Needed: the clockwise propeller (seen from above) for a four-rotor toy weighing 35 g. Owners replace it themselves, by hand. Heights are in mm above the floor, on the motor's axis.

- Motor shaft: diameter 0.8, top at z 25.15. The motor housing's top is at z 21.8, with a 4.2 hole round the shaft.
- Lift: 0.085 N in the hover at about 20,500 rpm, and 0.17 N flat out at about 29,000 rpm. The motor gives 0.65 mN m.
- A bumper's inner face stands at radius 30.2, and the next rotor's axis is 60 away. Stay within radius 27 and below z 31.
- It will strike furniture and fingers.
- 400,000 a year.

Polypropylene bends on a strike where a stiffer plastic would snap, and it moulds in one shot with the hub. Two blades reach 22.9 mm radius.

Pitch falls from 29.5° at the root to about 8° at the tip, since the tip moves fastest. The chord is widest, about 8.2 mm, at 12 to 16 mm radius. The sections are cambered and 0.85 mm thick with 0.2 mm edges, full toward the trailing edge so that the melt gets there. That is thicker than flight alone would ask.

At 29,000 rpm a blade of 0.09 g, centred at 12.4 mm, pulls with about 10 N. Over some 3.6 mm² at the hub that is 3 MPa.

The bore is 0.76 mm on the 0.8 mm shaft, with a lead-in, and grips over 2.85 mm; the pull that takes it off by hand is to be tested. Its floor meets the shaft's end, which sets the height: the neck then clears the housing by 0.2 mm.

Two of the four rotors take its mirror image, on the same shaft. An owner who swaps them gets a rotor that pushes down, and the toy flips over at take-off. So each blade bears a raised A on its upper side at 5.5 to 7.5 mm radius, 2 mm tall and 0.15 mm proud; with one on both blades the propeller stays in balance. The mirror image's designer is asked for a B of the same size in its place, since a mirrored A still reads as an A. The A belongs front left and rear right, which the owner's leaflet has to show.

The part in build123d (millimetres):

```python
"""Propeller CW."""

import math
from build123d import *

DRAFT = 0.7
CUT = Mode.SUBTRACT
POD_TOP = 21.8
ARM_WALL = 1.15
SHAFT_OUT = 4.5
MOTOR_Z = POD_TOP - ARM_WALL
BLADE_ROWS = [(0.8, 1.95, 25.8, 29.5, 0.95), (4, 2.65, 25.75, 25, 0.9), (8, 3.45, 25.7, 19, 0.85), (12.2, 3.95, 25.7, 14.5, 0.85), (15.8, 3.95, 25.7, 11.8, 0.85),
              (18.9, 3.5, 25.7, 10, 0.85), (21.1, 2.55, 25.7, 9, 0.85), (22.4, 1.35, 25.7, 8.5, 0.65), (22.9, 0.35, 25.7, 8.3, 0.3)]
AEROFOIL, BLADE_EDGE, BLADE_CAMBER = [(-1, 0), (-0.68, 0.76), (-0.3, 0.96), (0.25, 1), (0.76, 0.76), (1, 0)], 0.2, 0.022  # full toward the trailing edge, so that the melt reaches it
HUB_D, HUB_Z, HUB_TOP, HUB_ROUND, NECK_D, NECK_Z, PROP_BORE = 4.5, 24.2, 28.8, 1.15, 3.1, 22, 0.76
PROP_BORE_TOP, HUB_EYE, HUB_WEB = MOTOR_Z + SHAFT_OUT, 0.9, 1.2
# The letter A on each blade, its top toward the tip; the mirror image is to bear a B
LETTER_LEGS = [(5.5, -1.05), (7.5, -0.2), (7.5, 0.2), (5.5, 1.05), (5.5, 0.6), (6.91, 0), (5.5, -0.6)]
LETTER_BAR = [(5.95, -0.55), (6.3, -0.55), (6.3, 0.55), (5.95, 0.55)]
LETTER_RISE = 0.16  # straight up, which is 0.15 square to the sloping blade


def tan(angle):
    return math.tan(math.radians(angle))


def outline(points, plane=Plane.XY, inset=0.0):
    """A face through the points, moved in by inset, with their corner radii."""
    ring = [Vector(p[0], p[1]) for p in points]
    hand = math.copysign(1, sum(a.cross(b).Z for a, b in zip(ring, ring[1:] + ring[:1])))
    corners = []
    for k, p in enumerate(points):
        come, go = (ring[k] - ring[k - 1]).normalized(), (ring[(k + 1) % len(ring)] - ring[k]).normalized()
        turn = math.atan2(come.cross(go).Z, come.dot(go))
        inward = Vector(0, 0, hand).cross(come + go).normalized()
        corner, convex = ring[k] + inward * (inset / math.cos(turn / 2)), math.copysign(1, turn * hand)
        r = max(p[2] - convex * inset, 0.15) if len(p) > 2 else 0
        run = r * math.tan(abs(turn) / 2)
        corners.append((corner - come * run, corner + inward * (convex * r * (1 / math.cos(turn / 2) - 1)), corner + go * run))
    edges = []
    for k, (start, middle, end) in enumerate(corners):
        edges.append(Edge.make_line(corners[k - 1][2], start))
        if (end - start).length > 1e-6:
            edges.append(Edge.make_three_point_arc(start, middle, end))
    return plane * Face(Wire(edges))


def pin(at, d, z0, z1, mode=Mode.ADD, draft=DRAFT, plane=Plane.XY):
    """Feature: a round boss or hole of diameter d at z0, narrowing toward z1."""
    section = [(0, z0), (d / 2, z0), (d / 2 - abs(z1 - z0) * tan(draft), z1), (0, z1)]
    return turned(section, mode, plane.location * Pos(*at))


def turned(section, mode=Mode.ADD, place=Location()):
    """Feature: a section (radius, height) revolved about the z of its place."""
    return revolve(place * outline(section, Plane.XZ), Axis(place.position, Plane(place).z_dir), mode=mode)


def blade_line(row, hand, skin):
    """Points of a cambered section's upper (skin 1), middle (0) or lower (-1) surface. hand 1 turns anticlockwise."""
    r, half, z, pitch, thick = row
    camber = lambda c: z + c * tan(pitch) - BLADE_CAMBER * c * c
    return [Vector(r, hand * at * half, camber(at * half) + skin * (BLADE_EDGE + share * (thick - BLADE_EDGE)) / 2) for at, share in AEROFOIL]


def between(top, under):
    """The face between two curves, each through the places of the aerofoil."""
    upper, lower = (Edge.make_spline(points, parameters=[at for at, _ in AEROFOIL]) for points in (top, under))
    return Face(Wire([upper, Edge.make_line(top[-1], under[-1]), lower, Edge.make_line(under[0], top[0])]))


hand = -1

with BuildPart() as blade:
    loft([between(blade_line(row, hand, 1), blade_line(row, hand, -1)) for row in BLADE_ROWS])
with BuildPart() as letter:  # its top follows the blade's upper side, and its foot lies within the blade
    for strokes in (LETTER_LEGS, LETTER_BAR):
        extrude(outline(strokes), HUB_TOP, dir=(0, 0, 1))
    add(Pos(0, 0, LETTER_RISE) * blade.part, mode=Mode.INTERSECT)
with BuildPart() as propeller:
    turned([(0, NECK_Z), (NECK_D / 2 - 0.05, NECK_Z), (NECK_D / 2, HUB_Z), (HUB_D / 2, HUB_Z), (HUB_D / 2 - 0.05, HUB_TOP, HUB_ROUND), (0, HUB_TOP)])
    with PolarLocations(0, 2):
        add(blade.part)
        add(letter.part)
    pin((0, 0), HUB_EYE, HUB_TOP, PROP_BORE_TOP + HUB_WEB, CUT, draft=1)
    # Bore for the 0.8 motor shaft, with a lead-in and a floor to stop on
    turned([(0, NECK_Z), (PROP_BORE / 2 + 0.25, NECK_Z), (PROP_BORE / 2, NECK_Z + 0.3), (PROP_BORE / 2, PROP_BORE_TOP), (0, PROP_BORE_TOP)], CUT)

result = propeller.part
```
